- Clamps a serpentine of steel tube into a heated aluminium block, so that the tube follows the block's temperature.
- Datum: centre of the block's top face, which is 80 mm in x and 52 mm in y.
- Tube: 1.59 mm outside, in a groove 1.5 mm deep. Four runs lie at y = ±7 and ±21. The end turns reach x = ±27.
- Two M4 screws on the centreline, at x = ±33, pass through into standoffs below the block.
- The temperature swings between 40 and 300 °C in each cycle. The block has to cool quickly, so added mass is unwelcome.
- The tube is laid in from above before this part goes on.
- Build rate: 500 a year.

The tube stands 0.09 mm proud of its groove, so a flat plate that is drawn down meets the tube before the block, and presses on it. No groove is needed in the plate.

I choose 304 stainless because it keeps its strength at 300 °C, where a thin aluminium plate would soften and relax. At 1.5 mm it weighs 80 × 52 × 1.5 × 0.0079 = 49 g, less 1 g for its holes. With 3 g of M3 screws it adds about 51 × 0.5 = 26 J/K to what the fan must cool.

It is laser-cut to the block's outline with 2 mm corners, then tumbled. The two 4.5 mm holes lie beyond the end turns, and their edges clear the tube by nearly 4 mm. The four 3.4 mm holes lie between the runs, and clear them by 4.5 mm.

Both M4 screws are on the centreline, so they alone would leave the outer runs, 21 mm away, to the plate's stiffness. Four M3 screws press nearer to them. Contact there still has to be checked on the first build.

The M4 screws alone wouldn't hold the middle of the runs. They stand 7 mm outside the centreline of the end turns, and would pull the plate's ends down the 0.09 mm to the block. Over turns 52 mm apart, that would bow its middle up by about 0.09 × (52²/8) / (52 × 7/2 + 7²/3) = 0.15 mm. So a shim ring 4 × 8 × 0.1 mm goes under the plate at each M4 screw, and the plate stays flat. The rings alone would hold it 0.1 − 0.09 = 0.01 mm clear of the tube, so four M3 screws, at x = ±12.5 and y = ±14, draw it down through 3.4 mm holes. Each stands midway between two runs and presses both down. The M4 screws are tightened first.

I ask the block's designer for four M3 threads at the same places, right through its 4 mm top, where they come out between the fins. The aluminium softens at 300 °C, but drawing the plate down 0.01 mm takes under 20 N at each pair of screws, so these threads need hold little. The assembly needs the two shim rings and four M3 × 6 screws, all in stainless steel.

The part in build123d (millimetres):

```python
"""Moisture plate. Its underside is z = 0, about 0.1 mm above the block's top face."""

from build123d import *

X, Y, Z = Vector(1, 0, 0), Vector(0, 1, 0), Vector(0, 0, 1)
DOWN = (Align.CENTER, Align.CENTER, Align.MAX)
CUT = Mode.SUBTRACT


def at(x, y, z, way=Z, across=None):
    """A place whose z axis points along way, out of the work."""
    return Plane((x, y, z), x_dir=across or (Y if abs(way.X) == 1 else X), z_dir=way).location


def level(places, z):
    """The places straight above or below these, at a height."""
    return [at(p.position.X, p.position.Y, z) for p in places]


T = 1.5
M3_CLEAR = 3.4
M4_CLEAR = 4.5
BLOCK_L = 80
BLOCK_W = 52
LOOP_BOLTS = [at(x, 0, 0) for x in (-33, 33)]  # a 0.1 mm shim ring under the plate at each keeps it flat
RUN_SCREWS = [at(x, y, 0) for x in (-12.5, 12.5) for y in (-14, 14)]  # midway between two runs, and between the block's fins


def block(xs, ys, zs, mode=Mode.ADD):
    with Locations((min(xs), min(ys), min(zs))):
        Box(*(abs(b - a) for a, b in (xs, ys, zs)), align=Align.MIN, mode=mode)


def about(middle, width):
    return middle - width / 2, middle + width / 2


def holes(places, d, depth=T):
    with Locations(*places):
        Cylinder(d / 2, depth, align=DOWN, mode=CUT)


def rounded(xs, ys, zs, radius):
    with BuildPart() as part:
        block(xs, ys, zs)
        fillet(part.edges().filter_by(Axis.Z), radius)
    return part.part


with BuildPart() as plate:
    add(rounded(about(0, BLOCK_L), about(0, BLOCK_W), (0, T), 2))
    holes(level(LOOP_BOLTS, T), M4_CLEAR)
    holes(level(RUN_SCREWS, T), M3_CLEAR)

result = plate.part
```
